- Upright plate that carries both arm drives of a hanging picking robot. Datum: midway between the two drive axes, on the front face.
- Drives at 85 mm left and right, entering from behind: 90 mm pilot, eight M5 x 16 screws of class 12.9 on a 109 mm circle, the first at 22.5°, through a 7 mm flange. Each puts in up to 257 N m.
- A 110 mm guard ring round each axis in front: four M4 from behind on a 101 mm circle, the first at 0°, and a 4 mm dowel at 45° on the same circle. The ring also holds the gauge pin that sets the arm's zero, so it must not turn.
- Two 20 mm posts in front, 138 mm out and 109 mm up, each with an M8 from behind. They set the linkage's geometry.
- Hanging block behind: four M12 at 77.5 mm out, 109 and 155 mm up; two 8 mm dowels at 68 mm out, 132 mm up.
- Cover pillars behind: M6 at 165 mm out, 155 mm up and 85 mm down.
- M5 earth point behind, 85 mm up.
- Dry hall; 120 a year.

The plate has to hold the drives' torque and keep four linkage points in place. I mill it from 6061-T6.

It is 20 mm thick because holes meet from both sides. The M5 threads and their core holes go 13.4 mm in from the back, and the ring seats 2 mm in from the front, which leaves 4.6 mm. Eight M5 at 8 kN hold 8 × 8,000 × 0.1 × 0.0545 = 350 N m by friction, above the 257 needed. That counts on metal contact, so the back stays free of paint; front and edges are powder coated white. The drive bores, ring seats with their slots, post seats and M12 threads are masked for that: a coat of about 0.06 mm would fill the play of the posts (0.02 mm) and of the rings (0.04 mm).

The drive bores, ring seats and post seats are finished from the front in one set-up, within 0.05 mm of position. The rings' dowels go into slots 2 mm longer than the dowel, since the round seat already centres the ring and the dowel only stops it turning. The 360 x 270 mm outline leaves 15 mm from the centre of each pillar hole to the edges.

The part in CadQuery (millimetres):

```python
"""Base plate. Origin between the shoulders, which are the drive axes, on the front face. Drawn lying on its back: y is up on the robot, z points forward. The back is left unpainted: reducers, block and post screws bear on metal."""

import math
import cadquery as cq

SHOULDER_X = 85
LEVER = (53, 109)  # from the shoulder to the post: outward, up
PITCH = {3: 0.5, 4: 0.7, 5: 0.8, 6: 1, 8: 1.25, 12: 1.75}
CLEARANCE = {3: 3.4, 4: 4.5, 5: 5.5, 6: 6.6, 8: 9, 12: 13.5}
LEAD = 0.5  # lead-in chamfer
PLATE_W, PLATE_H, PLATE_R = 360, 270, 17
PLATE_T = 20
PLATE_TOP = 170  # above the shoulders
PLATE_MID = PLATE_TOP - PLATE_H / 2
PLATE_EDGE = 1
CORNER_PITCH = (330, 240)
CORNER_CBORE = (11, 6)  # diameter, depth
CORNERS = [(i * CORNER_PITCH[0] / 2, PLATE_MID + j * CORNER_PITCH[1] / 2) for i in (-1, 1) for j in (-1, 1)]
HANGERS = [(i * 77.5, PLATE_TOP - down) for i in (-1, 1) for down in (15, 61)]
BLOCK_DOWELS = [(i * 68, PLATE_TOP - 38) for i in (-1, 1)]
DOWEL_D = 8
DOWEL_DEPTH = 10
DOWEL_SLOT = 2  # extra length of a slot that only stops turning
POSTS = [(i * (SHOULDER_X + LEVER[0]), LEVER[1]) for i in (-1, 1)]
POST_D = 20
POST_SEAT = 3
RING_D = 110
RING_SEAT = 2
RING_PCD = 101
RING_CBORE = (8, 6)
RING_DOWEL_D = 4
RING_DOWEL_ANGLE = 45
RING_SLOT_DEPTH = 5.5
GEAR_PILOT = 90
GEAR_PCD = 109
GEAR_THREAD = 11  # in the plate
BOLT_ANGLES = [22.5 + 45 * k for k in range(8)]
EARTH_Z = 85
SIDES = {"left": -1, "right": 1}
FRONT = cq.Workplane("XY")
BACK = cq.Workplane(cq.Plane(origin=(0, 0, -PLATE_T), xDir=(-1, 0, 0), normal=(0, 0, -1)))


def polar(radius, angles):
    return [(radius * math.cos(math.radians(a)), radius * math.sin(math.radians(a))) for a in angles]


def seat(spots, diameter, depth, lead_in=LEAD):
    """A flat-bottomed bore with a lead-in, down from each present point."""
    r = diameter / 2
    tool = (
        cq.Workplane("XZ")
        .polyline([(0, 0), (r + lead_in, 0), (r, -lead_in), (r, -depth), (0, -depth)])
        .close()
        .revolve(360, (0, 0), (0, 1))
        .val()
    )
    return spots.cutEach(lambda loc: tool.moved(loc), True)


def tapped(spots, size, depth):
    """A blind thread, with three pitches of core hole under it."""
    return spots.cboreHole(round(size - PITCH[size], 1), size, depth, depth + 3 * PITCH[size])


def on_face(body, spots, under=False):
    """Points on the front face, or on the back, where x runs the other way."""
    if under:
        return body.copyWorkplane(BACK).pushPoints([(-x, y) for x, y in spots])
    return body.copyWorkplane(FRONT).pushPoints(spots)


SHOULDERS = [(s * SHOULDER_X, 0) for s in SIDES.values()]
GEAR_BOLTS = polar(GEAR_PCD / 2, BOLT_ANGLES)
RING_BOLTS = polar(RING_PCD / 2, (0, 90, 180, 270))
RING_DOWEL = polar(RING_PCD / 2, [RING_DOWEL_ANGLE])


def round_shoulders(spots):
    return [(sx + x, y) for sx, _ in SHOULDERS for x, y in spots]


plate = (
    cq.Workplane("XY", origin=(0, PLATE_MID, 0))
    .rect(PLATE_W, PLATE_H)
    .extrude(-PLATE_T)
    .edges("|Z")
    .fillet(PLATE_R)
    .faces(">Z")
    .edges()
    .chamfer(PLATE_EDGE)
)
plate = seat(on_face(plate, SHOULDERS), RING_D, RING_SEAT)
plate = (
    plate.copyWorkplane(cq.Workplane("XY", origin=(0, 0, -RING_SEAT)))
    .pushPoints(round_shoulders(RING_DOWEL))
    .slot2D(DOWEL_SLOT + RING_DOWEL_D, RING_DOWEL_D, RING_DOWEL_ANGLE)
    .cutBlind(-RING_SLOT_DEPTH)
)
plate = seat(on_face(plate, POSTS), POST_D, POST_SEAT)
plate = on_face(plate, POSTS).hole(CLEARANCE[8])
plate = on_face(plate, CORNERS).cboreHole(CLEARANCE[6], *CORNER_CBORE)
plate = on_face(plate, HANGERS).hole(12)  # M12
plate = seat(on_face(plate, SHOULDERS, under=True), GEAR_PILOT, PLATE_T)
plate = tapped(on_face(plate, [*round_shoulders(GEAR_BOLTS), (0, EARTH_Z)], under=True), 5, GEAR_THREAD)
plate = on_face(plate, round_shoulders(RING_BOLTS), under=True).cboreHole(CLEARANCE[4], *RING_CBORE)
plate = seat(on_face(plate, BLOCK_DOWELS, under=True), DOWEL_D, DOWEL_DEPTH)

result = plate
```
